Five push keys in a row, 5.5 mm apart, work the menu of a bench instrument: 100 keys a year. Each passes through a 3.7 mm hole in the side wall. Measured inward from the wall's outer face, the hole ends at 4.4 mm, and the button of a small switch waits at 6.1 mm. The switch closes after 0.2 mm of travel.

A finger must find and press a key without looking, and the switch shouldn't be preloaded. Keys go in from the inside, before the switches, and must not fall out afterwards.

Users press with up to 30 N, and the same force may hit a key's tip sideways when something knocks against it. Hands may be wet with buffer.

The sideways knock decides the material. The key stands 4 mm proud, so 30 N at its tip gives 120 N mm at the wall. On a 3.4 mm pin that is 31 MPa, about half of what acetal bears before it yields. A pin printed upright has its layers right across that section and could snap. Acetal also slides well in a plastic hole and doesn't mind buffer.

It is turned from rod in one chucking. The pin is 9.6 mm long overall and has 0.3 mm of play in its hole. A flange at the inner end, 4.8 mm across and 1.2 thick, keeps it from falling out and leaves 0.7 mm to the next key's flange. Between flange and switch 0.5 mm remains free, so the switch isn't preloaded. The tip is rounded to 0.6 mm for the finger.

The part in FreeCAD (millimetres):

```python
"""Key. z = 0 is the flange's inner face, 5.6 mm inward from the wall's outer face, and z points outward to the tip. KEY_X counts from the middle of the case."""

import FreeCAD as App
import Part
from FreeCAD import Vector

CASE_W = 150
WALL = 2.4
ROOM_W = CASE_W - 2 * WALL
KEY_D = 3.4
KEY_PROUD = 4
KEY_FLANGE_D = 4.8
KEY_FLANGE_T = 1.2
KEY_GUIDE = 2
KEY_X = ROOM_W / 2 - KEY_GUIDE - KEY_FLANGE_T  # the keys' inner ends
KEY_L, KEY_TIP_R = CASE_W / 2 + KEY_PROUD - KEY_X, 0.6

key = Part.makeCylinder(KEY_FLANGE_D / 2, KEY_FLANGE_T)
key = key.fuse(Part.makeCylinder(KEY_D / 2, KEY_L)).removeSplitter()
key = key.makeFillet(KEY_TIP_R, [e for e in key.Edges if e.CenterOfMass.z > KEY_L - 0.01])

result = key
Part.show(result)
```
